Design the cooling for a drone's headlamp.
- Lamp: an LED bar on an aluminium board, 46 x 19 mm, bonded to the front of your part. It gives off 6.5 W of heat and dims itself at 70 °C; the air is up to 35 °C.
- Two 2.2 mm screws, 40 mm apart at mid-height, pass through lamp and sink into the holder behind.
- The lamp's leads leave its back 6.5 mm below those screws and go rearward.
- Room in the holder: 46.6 mm wide and 24.6 mm high. Behind the mounting face there are 14.5 mm, and only the middle 34 mm of the width is free, between the screw bosses.
- A rotor beside it draws air vertically past the back; count on 30 W/m²K.
- 100 a year, with no money for special tooling.

The lamp may run 35 K above the air. At 30 W/m²K, 6.5 W then needs at least 62 cm², far more than the 11 cm² of a plain plate this size, so it takes fins.

The air moves vertically, so the fins stand upright, and that gives the part one section over its whole height. With its bare ends this is not a stock profile, and a die for it would be special tooling. So it is milled from 6063 flat bar: eight slots with a standard 3 mm slitting saw, and the ends cut down to the base. Then it is sawn to 24 mm, drilled in a jig and anodised. Nine fins, 14 mm deep and 1 mm thick at 4 mm pitch, fill 33 mm between the bosses and stop 0.5 mm short of what lies behind. With the back of the base they give 74 cm², and a rise of 6.5 / (0.0074 x 30) = 29 K. That holds only while the rotor turns.

The base is 1.5 mm thick and 46 mm wide, as wide as the lamp, so the whole board is bonded to metal. Its ends, without fins, lie on the bosses. They have 2.6 mm holes for the screws and 4 mm holes below for the leads.

CAD program (CadQuery, mm):

```python
"""Lamp heat sink."""

import cadquery as cq

LAMP_W = 46
LAMP_H = 24
LAMP_HOLES = 40
LAMP_LEAD_Z = -6.5
SINK_T, FINS, FIN_L, FIN_T, FIN_PITCH, SINK_LEAD_D, SINK_SCREW_D = 1.5, 9, 14, 1, 4, 4, 2.6


def sink_section():
    """The lamp's finned profile: x forward from the holder's face."""
    points = [(0, -LAMP_W / 2), (SINK_T, -LAMP_W / 2), (SINK_T, LAMP_W / 2), (0, LAMP_W / 2)]
    for y in (((FINS - 1) / 2 - k) * FIN_PITCH for k in range(FINS)):
        points += [(0, y + FIN_T / 2), (-FIN_L, y + FIN_T / 2), (-FIN_L, y - FIN_T / 2), (0, y - FIN_T / 2)]
    return points


sink = cq.Workplane("XY").polyline(sink_section()).close().extrude(LAMP_H / 2, both=True)
for z, diameter in ((0, SINK_SCREW_D), (LAMP_LEAD_Z, SINK_LEAD_D)):
    holes = (
        cq.Workplane("YZ")
        .pushPoints([(side * LAMP_HOLES / 2, z) for side in (1, -1)])
        .circle(diameter / 2)
        .extrude(SINK_T)
    )
    sink = sink.cut(holes)

result = sink
```
